Please design the larger gear of the middle stage in a turret's indexing drive. It turns with a pinion shaft and reduces speed 3.5:1.

All lengths run rearward from the shoulder on that shaft.
- Seat: 25.02 mm across, with a square-ended key 8 × 7 × 32 mm from 5.5 to 37.5 mm, standing 3 mm proud.
- A spacer, 27 mm outside, bears on the gear at 41 mm.
- Driving pinion: 18 teeth, module 1.5, 20°, axis 60.75 mm away, teeth from 18 to 42 mm.
- In the way: a nut 92 mm across, its axis 90 mm from ours, which reaches back to 16 mm; and another gear, whose front face is at 42 mm.

The torque peaks at 120 N·m and reverses with the direction of indexing. The gear dips in oil. 200 are needed each year.

A 3.5:1 ratio on an 18-tooth pinion gives 63 teeth, 97.5 mm across the tips. That size decides the shape. The tips come within 90 − 48.75 = 41.25 mm of the main axis, but the nut there has a radius of 46 mm. The teeth therefore start 19 mm behind the shoulder, 3 mm clear of the nut, and a 42 mm hub fills the length in front. They are 22 mm wide and end 1 mm ahead of the next gear.

The blank is turned from 16MnCr5, broached, hobbed and carburised, then ground in the bore and on the faces. The teeth carry 120/0.04725 = 2.5 kN.

The bore is 25 mm, so the gear is shrunk onto its 25.02 mm seat, which takes up the play that a key alone would have at each reversal. If the key did all the work it would bear 9,600 N on 32 × 3 mm, or 100 N/mm². The hub keeps 4.8 mm of wall at the keyway's corners.

The part in CadQuery (millimetres):

```python
"""Second wheel."""

import math
import cadquery as cq

TOOL_R = 0.5
STAGE_2 = (1.5, 18, 63, 409, 22)
BACKLASH = 0.08
SECOND_SEAT = 25
SECOND_HUB_Y = 390
SECOND_HUB = 42
KEYS = {6: (6, 3.5, 2.8), 8: (7, 4, 3.3), 14: (9, 5.5, 3.8)}  # DIN 6885 by width: height, depth in shaft and in hub
SECOND_KEY = (8, 32, 411.5)


def hub_keyway(d, width):
    reach = d / 2 + KEYS[width][2]
    return cq.Workplane("XY").box(reach, width, 200, centered=(False, True, True)).edges("|Z").fillet(TOOL_R)


def wheel_hub(d, length, root=1.5):
    """A hub from z = 0 to the wheel's face, with a fillet there."""
    return (
        cq.Workplane("XZ")
        .lineTo(d / 2, 0)
        .lineTo(d / 2, length - root)
        .tangentArcPoint((root, root))
        .lineTo(d / 2 + 2 * root, length)
        .lineTo(0, length + 1)
        .close()
        .revolve(360, (0, 0), (0, 1))
    )


def hub_bore(d, length, edge=0.5):
    return (
        cq.Workplane("XZ")
        .polyline([
            (0, 0), (d / 2 + edge, 0), (d / 2, edge),
            (d / 2, length - edge), (d / 2 + edge, length), (0, length),
        ])
        .close()
        .revolve(360, (0, 0), (0, 1))
    )


def half_tooth(module, teeth, r):
    """Half the angle that a 20 degree involute tooth fills at radius r, in radians."""
    pressure = math.radians(20)
    roll = math.acos(min(1, module * teeth / 2 * math.cos(pressure) / r))
    return (math.pi / 2 - BACKLASH / module) / teeth + math.tan(pressure) - pressure - math.tan(roll) + roll


def spur_teeth(module, teeth, z, width):
    """A toothed wheel with one tooth on +x."""
    pitch = module * teeth / 2
    tip, root, form = pitch + module, pitch - 1.25 * module, max(pitch * math.cos(math.radians(20)), pitch - 0.85 * module)
    radii, step = [form + (tip - form) * f for f in (0, 0.25, 0.6, 1)], 2 * math.pi / teeth
    at = lambda r, angle: (r * math.cos(angle), r * math.sin(angle))
    wheel = cq.Workplane("XY", origin=(0, 0, z)).moveTo(*at(form, -half_tooth(module, teeth, form)))
    for k in range(teeth):
        turn = k * step
        rising, falling = [[at(r, turn + side * half_tooth(module, teeth, r)) for r in radii] for side in (-1, 1)]
        wheel = (
            wheel.spline(rising[1:], includeCurrent=True)
            .threePointArc(at(tip, turn), falling[-1])
            .spline(falling[-2::-1], includeCurrent=True)
            .threePointArc(at(root, turn + step / 2), at(form, turn + step - half_tooth(module, teeth, form)))
        )
    return wheel.close().extrude(width)


module, _, teeth, y, width = STAGE_2
hub = y - SECOND_HUB_Y
result = (
    spur_teeth(module, teeth, hub, width)
    .union(wheel_hub(SECOND_HUB, hub))
    .cut(hub_bore(SECOND_SEAT, hub + width))
    .cut(hub_keyway(SECOND_SEAT, SECOND_KEY[0]))
)
```
